A pupil must draw a drone's battery off rearwards by hand, in a box that hangs under the belly. The 880 g pack is 73 x 132 x 45 mm, plus a board 58 mm wide and 8 mm high on top; it warms, and its leads leave at the rear. From the centre of the 2 mm bracket's underside: rails 130 mm long hang 35 mm to each side, 5.5 mm deep. Under each, 35 mm forward and 35 mm back, a screw head 5.7 mm wide reaches 7.2 mm down. Each rail has an outward foot, 3.5 mm down, whose edge carries a rim 1 mm wide and 114 mm long, 40.5 mm out, its top 1.8 mm down. The bracket's rear edge lies 69 mm back, but from 18 mm to the right it runs out into a lug that reaches 81 mm back; the lug's latch window, 10.5 mm wide, is centred 34.5 mm to the right and ends 77.2 mm back. A bar, 3 mm deep, stands 69.5 mm forward; its ends, from 33.5 mm out, reach back to 65.5 mm forward. The box may hang 84 mm down. Hard landings press the pack down with 460 N. Make 100 yearly.

Hooks, spring latch and shell in one piece suit sintered PA12, and 100 a year pay for no mould. It is printed upright, so the latch bends along the layers.

The walls are 1 mm thick, and the side walls thicken to 1.6 mm at the top. Lips along both sides ride on the rims, each with a 1.8 mm groove that hooks over its rim, so a side load cannot spread them off. Notches at the front pass the rails, and the lips flare there to find them.

The latch is a tongue 11 mm wide and 3 mm thick. Its tooth fills the bracket's thickness. Pressing it 2 mm down takes about 3 x 1,700 x 24.75 x 1.9 / 34³ = 6 N. A ledge 5 mm below stops the tongue, and a heel on the bracket's rear edge leaves the tooth 0.7 mm of play.

Four vents cool the pack. The 1 mm floor must still be tested at 460 N.

The model, in FreeCAD:

```python
"""Battery box."""

import FreeCAD as App
import Part
from FreeCAD import Vector

PRINT_GAP, SLIDE_GAP = 0.2, 0.4     # a sintered piece: pushed on, sliding
BRACKET_T = 2
BRACKET_REAR = 69
STOP_EAR = (36.5, -65.5)
STOP_GAP = 1
RAIL_X = 35
RAIL_STEM = 6
RAIL_H = 5.5
RAIL_FOOT = 3
RAIL_FOOT_T = 2
RAIL_RIM_W, RAIL_RIM_H, RAIL_RIM_L = 1, 1.7, 114             # the box's lips hook over this rim on each foot
RAIL_RIM_X, RAIL_RIM_Z = RAIL_STEM / 2 + RAIL_FOOT - RAIL_RIM_W / 2, RAIL_FOOT_T + RAIL_RIM_H - RAIL_H
LEAD_IN, LEAD_IN_L = 2, 7           # taper of the rails' ends and flare of the box's lips
BOX_ROWS = ((-SLIDE_GAP, 43, -68.5, 7), (-37, 41.5, -68.5, 7), (-67, 38, -64, 4))  # z, half width, front, radius of the front corners
BOX_REAR, BOX_REAR_R, BOX_WALL = 68.5, 4, 1
BOX_POST_L, BOX_POST_H = 20, 12     # in each front corner, under the rail
BOX_VENT, BOX_VENT_PITCH, BOX_VENT_Z = (12, 28), 16, -39     # four in the rear wall
LATCH_ROOT, LATCH_TIP, LATCH_Y, LATCH_W, LATCH_T, LATCH_STROKE = 1, -39, 69, 11, 3, 3.5  # a tongue along the rear wall, freed by 6 N
THUMB_W, THUMB_END, LEDGE_T = 12, 88, 2.5
THUMB_DIP = 1.5                     # the tongue twists under the thumb, so its pad's corner needs this much room beyond the stroke
TOOTH_X, TOOTH_Y, TOOTH_W, TOOTH_L, TOOTH_H = -34.5, 76.5, 6, 7, 2
HEEL = (6, 6)
PACK = (73, 132, 45)
PACK_Z = -56.5
PROTECTION = (58, 46, 8)
PACK_PAD = (70, 108, 2)
BOX_FLOOR = PACK_Z - PACK_PAD[2]
STRAP_W, STRAP_T, STRAP_SLOT = 20, 0.8, 2
LEAD_X = 18
LEAD_D = 4.5
LEAD_Z = PACK_Z + PACK[2] + PROTECTION[2] / 2
XT60_PITCH = 7.2


def both_sides(shape):
    """A shape and its mirror image across the YZ plane."""
    return [shape, shape.mirror(Vector(0, 0, 0), Vector(1, 0, 0))]


def prism(points, x, length):
    """An outline of (y, z) points at x, extruded along x."""
    outline = [Vector(x, y, z) for y, z in points]
    return Part.Face(Part.makePolygon(outline + outline[:1])).extrude(Vector(length, 0, 0))


def rear_opening(x, z, width, height):
    """A cutter with rounded corners through the rear wall, centred on x and z."""
    block = Part.makeBox(width, 6, height, Vector(x - width / 2, BOX_REAR - 3, z - height / 2))
    return block.makeFillet(3, [e for e in block.Edges if e.BoundBox.YLength > 1])


def box_skin(inset):
    rows = []
    for z, x, front, front_r in BOX_ROWS:
        front_r, rear_r = front_r - inset, BOX_REAR_R - inset
        x, front, rear = x - inset, front + inset, BOX_REAR - inset
        arcs = [Part.makeCircle(r, Vector(cx, cy, z), Vector(0, 0, 1), start, start + 90) for r, cx, cy, start in (
            (rear_r, x - rear_r, rear - rear_r, 0),
            (rear_r, rear_r - x, rear - rear_r, 90),
            (front_r, front_r - x, front + front_r, 180),
            (front_r, x - front_r, front + front_r, 270))]
        edges = []
        for arc, following in zip(arcs, arcs[1:] + arcs[:1]):
            edges += [arc, Part.makeLine(arc.Vertexes[-1].Point, following.Vertexes[0].Point)]
        rows.append(Part.Wire(edges))
    return Part.makeLoft(rows, True, True).removeSplitter()


(top, half_x, front, _), (bottom, _, skirt_y, _) = BOX_ROWS[0], BOX_ROWS[-1]
outside, inside = box_skin(0), box_skin(BOX_WALL)
lip_x, lip_z, nose = RAIL_X + RAIL_STEM / 2 + SLIDE_GAP, RAIL_FOOT_T - RAIL_H + PRINT_GAP, STOP_EAR[1] + STOP_GAP
cheek_x, groove_w, groove_end = lip_x + RAIL_FOOT, RAIL_RIM_W + 2 * SLIDE_GAP, RAIL_RIM_L / 2 + 2 * STOP_GAP
notch_x, notch_z, post_z = RAIL_X - RAIL_STEM / 2 - LEAD_IN, -RAIL_H - LEAD_IN, -RAIL_H - 2 * SLIDE_GAP
latch_edge, ledge_z, ledge_x = LATCH_Y + LATCH_W, top - LATCH_T - LATCH_STROKE - THUMB_DIP, 1 - half_x

# a flat floor under the whole pack, with a skirt below it
room = inside.cut(Part.makeBox(2 * half_x, 4 * BOX_REAR, BOX_WALL, Vector(-half_x, -2 * BOX_REAR, BOX_FLOOR - BOX_WALL)))
# lips that ride on the rails
room = room.cut(both_sides(Part.makeBox(half_x - lip_x, 4 * BOX_REAR, top - lip_z, Vector(lip_x, -2 * BOX_REAR, lip_z))))
# the walls thicken toward the lips
room = room.cut(both_sides(Part.makeBox(half_x - cheek_x, 4 * BOX_REAR, top - BOX_FLOOR, Vector(cheek_x, -2 * BOX_REAR, BOX_FLOOR))))
# posts that pass a side load round the notches, from the front wall to the lips
room = room.cut(both_sides(Part.makeBox(half_x - lip_x, BOX_POST_L, BOX_POST_H, Vector(lip_x, front, post_z - BOX_POST_H))))

box = outside.cut(room)
# notches that pass the rails, and the lips' flare
box = box.cut(both_sides(Part.makeBox(half_x - notch_x, nose - front + 1, -notch_z, Vector(notch_x, front - 1, notch_z))))
box = box.cut(prism([(nose, post_z), (nose + LEAD_IN_L, post_z), (nose + LEAD_IN_L, lip_z), (nose, lip_z + LEAD_IN)], -cheek_x, 2 * cheek_x))
# grooves for the rails' rims, so that a side load can't spread a lip off its rail
box = box.cut(both_sides(Part.makeBox(groove_w, groove_end - front, RAIL_RIM_H,
                                      Vector(RAIL_X + RAIL_RIM_X - groove_w / 2, front, RAIL_RIM_Z - RAIL_RIM_H))))
# lead-in under the bracket
box = box.cut(prism([(front, top), (front, top - 0.8), (front + 0.6, top)], -half_x, 2 * half_x))
# slots for the strap
box = box.cut(both_sides(Part.makeBox(STRAP_SLOT, STRAP_W + 1, BOX_WALL,
                                      Vector((PACK[0] + STRAP_T - STRAP_SLOT / 2) / 2 - STRAP_SLOT / 2, -(STRAP_W + 1) / 2, BOX_FLOOR - BOX_WALL))))
# vents, and a notch for the leads
openings = [rear_opening((i - 1.5) * BOX_VENT_PITCH, BOX_VENT_Z, *BOX_VENT) for i in range(4)]
openings.append(rear_opening(LEAD_X, 0, XT60_PITCH + LEAD_D + 2, LEAD_D + 2 - 2 * LEAD_Z))
box = box.cut(openings)

added = []
for x, y, z, thickness in ((LATCH_TIP, LATCH_Y, top, LATCH_T), (ledge_x, BOX_REAR - 1, ledge_z, LEDGE_T)):  # latch tongue, and the ledge that stops it
    plan = [Vector(px, py, z) for px, py in (
        (x, y), (LATCH_ROOT, y), (LATCH_ROOT, latch_edge), (LATCH_TIP + THUMB_W, latch_edge),
        (LATCH_TIP + THUMB_W, THUMB_END), (x, THUMB_END), (x, y))]
    plate = Part.Face(Part.makePolygon(plan)).extrude(Vector(0, 0, -thickness))
    thumb_corner = Vector(LATCH_TIP + THUMB_W, THUMB_END, z - thickness / 2)
    added.append(plate.makeFillet(3, [e for e in plate.Edges if e.CenterOfMass.distanceToPoint(thumb_corner) < 0.01]))
# their common root
added.append(Part.makeBox(HEEL[0], latch_edge - BOX_REAR + 1, top - ledge_z + LEDGE_T, Vector(LATCH_ROOT, BOX_REAR - 1, ledge_z - LEDGE_T)))
# the heel, which stops on the bracket's rear edge
added.append(Part.makeBox(*HEEL, BRACKET_T - top, Vector(LATCH_ROOT, BRACKET_REAR, top)))
# gusset, in line with the side wall
added.append(prism([(BOX_REAR - 2.5, ledge_z), (BOX_REAR - 2.5, ledge_z - 16), (THUMB_END, ledge_z - LEDGE_T), (THUMB_END, ledge_z)], ledge_x, 1.8))
# tooth
added.append(prism([(TOOTH_Y - TOOTH_L, top), (TOOTH_Y, top), (TOOTH_Y, TOOTH_H), (TOOTH_Y - 1, TOOTH_H)], TOOTH_X - TOOTH_W / 2, TOOTH_W))
# drain spout
spout = Vector(0, skirt_y + 2, bottom + 0.5)
added.append(Part.makeCone(1.4, 2, 3, spout - Vector(0, 0, 3)))
added.append(Part.makeCylinder(2, BOX_FLOOR - bottom - 1, spout))
box = box.fuse(added)
box = box.cut(Part.makeCylinder(0.6, 2 * (BOX_FLOOR - bottom), spout - Vector(0, 0, BOX_FLOOR - bottom)))

result = box.removeSplitter()
Part.show(result)
```
